Two thin ball bearings, 120 × 150 × 16, sit in a rotating wheel hub bored 149.97 mm. Their facing sides must stay 4.5 mm apart. Design what goes between them.

It may touch only the outer rings, whose flat side faces begin at 141 mm diameter; seals and inner rings lie inside that and must stay free. When the second bearing is pressed in, the force passes through your part to the first outer ring. In service a skidding tyre can push 3.75 kN sideways. The space is closed, with a film of grease. It is dropped in by hand before the second bearing, and must not hang off centre. 40,000 a year.

A plain ring does it: 4.5 mm long, 149.85 outside and 142 inside. The hub's bore centres it with 0.12 mm of play, enough to drop in by hand and too little to let it sag onto a seal. The 142 mm bore keeps it wholly on the outer rings' faces.

The load is light. After the 0.3 mm chamfers the end face is about 1,520 mm², so 3.75 kN gives 2.5 MPa, and mild steel needs no hardening. I turn it from tube and part it off, since bar would be nearly all chips. The length is the size that matters, as it sets the bearings' distance. The chamfers keep burrs off the bearing faces and the hub's bore. A film of oil protects it until it is built in.

CAD program (build123d, mm):

```python
"""Bearing spacer."""

from build123d import *

WHEEL_BEARING, WHEEL_BEARING_Z = (120, 150, 16), (-13.5, 7)  # 61824
SPACER_D, SPACER_BORE = WHEEL_BEARING[1] - 0.15, 142  # between the outer rings, centred by the hub's bore
UP = (Align.CENTER, Align.CENTER, Align.MIN)
SPACER_L = WHEEL_BEARING_Z[1] - WHEEL_BEARING_Z[0] - WHEEL_BEARING[2]

with BuildPart() as spacer:
    Cylinder(SPACER_D / 2, SPACER_L, align=UP)
    Cylinder(SPACER_BORE / 2, SPACER_L, align=UP, mode=Mode.SUBTRACT)
    chamfer(spacer.edges().filter_by(GeomType.CIRCLE), 0.3)

result = spacer.part
```
